One carrier holds the drives, switchgear and controller of a battery-driven screeding robot, so that they can be wired on the bench. It hangs between two rails, 40 mm wide and 550 mm apart, in a bay 645 mm long; the lid is 80 mm above the rails. From the midline and the bay's front end, M6 threads lie in the rails' tops at (±295, 105) and (±295, 540), and leads with 28 mm plugs come up at (±232, 307) and (40, 313). It carries four drives of 76 x 130 mm, five of 56 x 96, a bus block 170 x 40, a converter 70 x 110, two contactors 60 x 56, a relay 46 x 96, a fuse 34 x 70, a radio 60 x 80 and a gyroscope 46 x 48. Each has an M4 foot 6 mm beyond either end. A board has holes at 110 x 80. The units weigh 5 kg, stand up to 56 mm high, need 90 mm for leads above them, and shed heat through their feet. 200 a year.

The lid leaves only 80 mm above the rails, while units and leads need 146 mm. So the tray is folded to a hat: its flanges lie on the rails and its floor hangs 87 mm below them.

I use 3 mm aluminium 5052, which folds without cracking at an inside radius of 4 mm and spreads the drives' heat over the whole floor. It is laser-cut and bent four times. The floor is 536 mm wide inside and 590 mm long; outside, the walls keep 4 mm from each rail, so the wired tray drops in freely.

Thirty-four 4 mm holes take clinched studs for the units, and four of 4.2 mm take the board's standoffs. Nothing then needs a spanner from below. Three 38 mm holes take grommets with a 30 mm bore, wide enough for a finished lead with its plug. Four M6 screws hold the tray down. The rails are welded in, so threads 590 mm apart can be 2 mm out, and 6.6 mm holes would take up only 0.6 mm. So these four holes are 9 mm, which takes up 3 mm, and the screws have 13.6 mm flanges, which cover a hole even when the screw stands against its edge.

CAD program (build123d, mm):

```python
"""Tray. The origin lies on the midline, 85 mm behind the bay's front end and 822 mm below the rails' tops; y runs to the rear."""

from build123d import *

TUBE = 40
HALF = 315
TOP = 822
TRAY_Z, TRAY_T, TRAY_HALF, TRAY_FROM, TRAY_TO, TRAY_SCREW_YS = 735, 3, 268, -55, 535, (20, 455)
BOARD_AT = (150, 150)
BOARD_HOLES = (110, 80)
MODULES = {  # width, length and height; places on the tray
    "Wheel drive": ((76, 130, 36), [(90, 330), (-90, 330), (190, 330), (-190, 330)]),
    "Axis drive": ((56, 96, 30), [(-200, 40), (-130, 40), (-60, 40), (10, 40), (80, 40)]),
    "Bus block": ((170, 40, 28), [(-80, 170)]),
    "Converter": ((70, 110, 34), [(0, 330)]),
    "Contactor": ((60, 56, 56), [(-80, 470), (-5, 470)]),
    "Safety relay": ((46, 96, 48), [(70, 470)]),
    "Fuse": ((34, 70, 34), [(-170, 470)]),
    "Radio": ((60, 80, 24), [(150, 470)]),
    "Gyroscope": ((46, 48, 24), [(180, 30)]),
}
GROMMET_HOLE = 38
FLOOR_GLANDS = [(s * x, y) for x, y in ((232, 222), (180, 1300)) for s in (1, -1)]
TRAY_GROMMETS = [*FLOOR_GLANDS[:2], (40, 228)]
SCREW_HOLE = 9  # 1.5 of float round each M6 screw, under its 13.6 flange
Z = Vector(0, 0, 1)
DOWN = (Align.CENTER, Align.CENTER, Align.MAX)
CUT = Mode.SUBTRACT
BOTH = (1, -1)


def corners_of(width, height):
    return [(u * width / 2, v * height / 2) for u in BOTH for v in BOTH]


def mirrored(half):
    """An outline that is symmetric about the y axis, from either half."""
    return [*half, *((-c[0], *c[1:]) for c in reversed(half))]


def rounded(corners):
    """A face through corners (x, y), or (x, y, radius) where one is rounded."""
    with BuildSketch() as face:
        Polygon(*[c[:2] for c in corners], align=None)
        for x, y, radius in (c for c in corners if len(c) > 2):
            fillet(face.vertices().sort_by_distance((x, y, 0))[0], radius)
    return face.sketch


def strip(points, thickness, radius):
    """The section of a bent sheet that lies to the left of these points; radius is the inside one."""
    spots = [Vector(*p) for p in points]
    ways = [(b - a).normalized() for a, b in zip(spots, spots[1:])]
    near, far = [], []
    for spot, before, after in zip(spots, ways[:1] + ways, ways + ways[-1:]):
        other = spot + Z.cross(before + after) * (thickness / (1 + before.dot(after)))
        turn = before.cross(after).Z
        radii = ((), ()) if abs(turn) < 1e-9 else ((radius + thickness,), (radius,))[:: 1 if turn > 0 else -1]
        near.append((spot.X, spot.Y, *radii[0]))
        far.append((other.X, other.Y, *radii[1]))
    return rounded(near + far[::-1])


def prism(face, length, plane=Plane.XY):
    """Extrudes a face from a plane into the piece in work."""
    extrude(plane * face, amount=length, dir=plane.z_dir)


def holes(diameter, depth, places):
    """Holes that go down from places: Locations, or (x, y) on a plate of this thickness."""
    with Locations(*[p if isinstance(p, Location) else (*p, depth) for p in places]):
        Cylinder(diameter / 2, depth, align=DOWN, mode=CUT)


def module_feet(name):
    (_, length, _), spots = MODULES[name]
    return [(x, y + s * (length / 2 + 6)) for x, y in spots for s in BOTH]


MODULE_STUDS = [spot for name in MODULES for spot in module_feet(name)]
STANDOFFS = [(BOARD_AT[0] + u, BOARD_AT[1] + v) for u, v in corners_of(*BOARD_HOLES)]

with BuildPart() as tray:
    hat = mirrored([(-HALF + 6, TOP), (-TRAY_HALF - TRAY_T, TOP), (-TRAY_HALF - TRAY_T, TRAY_Z - TRAY_T)])
    prism(strip(hat, TRAY_T, 4), TRAY_TO - TRAY_FROM, Plane.XZ.offset(-TRAY_TO))
    holes(SCREW_HOLE, TRAY_T, [Pos(s * (HALF - TUBE / 2), y, TOP + TRAY_T) for s in BOTH for y in TRAY_SCREW_YS])
    holes(4, TRAY_T, [Pos(x, y, TRAY_Z) for x, y in MODULE_STUDS])
    holes(4.2, TRAY_T, [Pos(x, y, TRAY_Z) for x, y in STANDOFFS])
    holes(GROMMET_HOLE, TRAY_T, [Pos(x, y, TRAY_Z) for x, y in TRAY_GROMMETS])

result = tray.part
```
